- A therapy glove holds each fingertip in a cloth pocket 26 mm deep. As the finger starts to curl, slack in the strip along its back lets the pocket creep forward by up to 21 mm. This part must keep at least 15 mm of cloth hold on the finger.
- Datum: on the finger's back, the centre of the last rigid saddle before the tip.
- The pocket's mouth meets the back 10.4 mm ahead of the datum. Inside it is 17 mm wide and 13 mm high, with R6.5 corners on the pad side. At rest it leans 30°, shortening the pad side.
- The back strip is 27 mm wide; the outer 5 mm on each side are free for sewing.
- The next joint bends about 9 mm behind the datum and must stay free.
- Fingers vary in girth; skin contact, daily use.
- Four per glove, 80,000 a year.

Creep of 21 mm would leave only 5 mm of the pocket on the finger. A sleeve that carries the pocket 15 mm further back makes 41 mm in all along the finger's back, and 20 mm still hold there. Over the finger pad, a straight rear edge would add only 7.4 mm: of 33.4 mm in all, 12.4 mm would hold, 2.6 mm short of the 15 mm needed. So the rear edge reaches 3 mm further back over the pad: the blank is 10.4 mm long there, and of 36.4 mm in all, 15.4 mm hold. The same 3 mm added at the front edge would bow off the pad as the finger curls, and hold nothing.

I use 1 mm stretch laminate, so one size grips different fingers. The blank is 45.7 mm wide and folds over a form into an arch with the pocket's own section, 17 x 13 mm with R6.5 shoulders. Flanges at both sides are sewn to the strip.

The front edge is cut to meet the leaning pocket mouth in a butt seam, which leaves no ridge on the skin. The blank is therefore 14.9 mm long at the flanges and only 10.4 mm over the finger pad, where a curling finger has less room. The rear edge stops 4.5 mm behind the datum at the flanges and 7.5 mm behind it over the pad, still 1.5 mm short of the next joint on a straight finger. In a full fist the pad side shortens by about as much, so the joint's crease closes up to this edge and may rub on it.

Laser cutting follows this curved edge without a die and melts it, so it doesn't fray.

CAD program (CadQuery, mm):

```python
"""Finger stall. Stretch laminate. It carries the pocket on over the middle bone: butt-seamed to its mouth with a zigzag, and sewn down by the same flanges.
Drawn with the pad side down: the datum on the finger's back is at (0, 0, 14), and +Y points to the fingertip."""

import math
import cadquery as cq

CURL, CURL_RADIUS = 30, 35  # the lean from one saddle to the next in the empty glove; the radius on which the saddles' soles lie
LAMINATE = 1
SEAM = 4
POCKET_MOUTH = -7
POCKET_RADIUS = 6.5
POCKET_WIDTH, POCKET_HEIGHTS = 17, {"finger": 13, "thumb": 18}  # inside, unstretched: 54 and 64 round
STALL_MOUTHS, STALL_FOOT = {"finger": -4.5, "thumb": -5.5}, 1  # a stall's mouth lies behind the last saddle; the radius at its flanges
STALL_REACH = 3  # the mouth lies this much further back over the finger pad, for 15 mm of hold there


def outline(corners, thickness):
    """A flat blank through its corners (x, y) or (x, y, radius)."""
    blank = cq.Workplane("XY").polyline([c[:2] for c in corners]).close().extrude(thickness)
    for x, y, *radius in corners:
        if radius:
            blank = blank.edges(cq.selectors.NearestToPointSelector((x, y, thickness / 2))).fillet(radius[0])
    return blank


def allowance(angle, radius, thickness):
    return math.radians(abs(angle)) * (radius + thickness / 2)


def turned(bend, thickness, share=1):
    """Where the flat goes once that share of the bend lies behind it."""
    at, angle, radius = bend
    length = allowance(angle, radius, thickness)
    centre = thickness + radius if angle > 0 else -radius
    return (
        cq.Location((at - length / 2, 0, centre))
        * cq.Location((0, 0, 0), (0, -1, 0), angle * share)
        * cq.Location((length * (0.5 - share) - at, 0, -centre))
    )


def folded(blank, thickness, bends):
    """The flats and rolls of a blank. Each bend is (x of its middle line, angle, radius), + folds up; they lead away from the part that stays flat."""
    far = 100
    solid = blank.solids().val()

    def flat(start, end):
        slab = cq.Workplane("XY").box(end - start, 2 * far, 2 * far).translate(((start + end) / 2, 0, 0))
        return blank.intersect(slab).solids().val()

    def rib(x):
        line = cq.Edge.makeLine(cq.Vector(x, -far, thickness / 2), cq.Vector(x, far, thickness / 2))
        ys = sorted(v.Y for v in solid.intersect(line).Vertices())
        rear, front = ys[0], ys[-1]
        return cq.Wire.makePolygon(
            [cq.Vector(x, rear, 0), cq.Vector(x, front, 0), cq.Vector(x, front, thickness), cq.Vector(x, rear, thickness)],
            close=True,
        )

    stretches, place, start = [], cq.Location(), -far
    for bend in bends:
        at, angle, radius = bend
        length, steps = allowance(angle, radius, thickness), 4 + abs(angle) // 15
        stretches.append(flat(start, at - length / 2).moved(place))
        ribs = [
            rib(at + length * (k / steps - 0.5)).moved(place * turned(bend, thickness, k / steps))
            for k in range(steps + 1)
        ]
        stretches.append(cq.Solid.makeLoft(ribs))
        place, start = place * turned(bend, thickness), at + length / 2
    stretches.append(flat(start, far).moved(place))
    return stretches


def sewn_panel(corners, thickness, bends):
    """Half the panel is folded, then mirrored."""
    first, *others = folded(outline(corners, thickness), thickness, bends)
    panel = cq.Workplane(obj=first)
    for stretch in others:
        panel = panel.union(cq.Workplane(obj=stretch))
    return panel.union(panel.mirror("YZ"))


def arc(radius, angle):
    return cq.Location((0, 0, radius)) * cq.Location((0, 0, 0), (1, 0, 0), angle) * cq.Location((0, 0, -radius))


def stall_pattern(size):
    """Half the blank of a stall, its crown flat, and the bends down to the flange. The front edge is cut to meet the pocket's mouth."""
    height, slope = POCKET_HEIGHTS[size], math.tan(math.radians(CURL))
    _, mouth_y, mouth_z = (arc(CURL_RADIUS - 2 * LAMINATE, CURL) * cq.Location((0, POCKET_MOUTH, 0))).toTuple()[0]
    crown = POCKET_WIDTH / 2 - POCKET_RADIUS
    side = crown + allowance(90, POCKET_RADIUS, LAMINATE)
    sole = side + height - POCKET_RADIUS - STALL_FOOT - LAMINATE
    flange = sole + allowance(-90, STALL_FOOT, LAMINATE)
    edge = flange + SEAM - STALL_FOOT
    top, low = (mouth_y - (z - mouth_z) * slope for z in (height + LAMINATE, LAMINATE))
    knee = side - POCKET_RADIUS - LAMINATE / 2
    rear = STALL_MOUTHS[size]
    tongue = [(knee, rear - STALL_REACH, POCKET_RADIUS), (knee + STALL_REACH / slope, rear, POCKET_RADIUS)]
    half = [*tongue, (edge, rear, 1), (edge, low), (knee + height, low, 2), (knee, top, 2 * POCKET_RADIUS)]
    bends = [((crown + side) / 2, 90, POCKET_RADIUS), ((sole + flange) / 2, -90, STALL_FOOT)]
    return [(0, rear - STALL_REACH), *half, (0, top)], bends


size = "finger"

blank, bends = stall_pattern(size)

result = sewn_panel(blank, LAMINATE, bends)
```
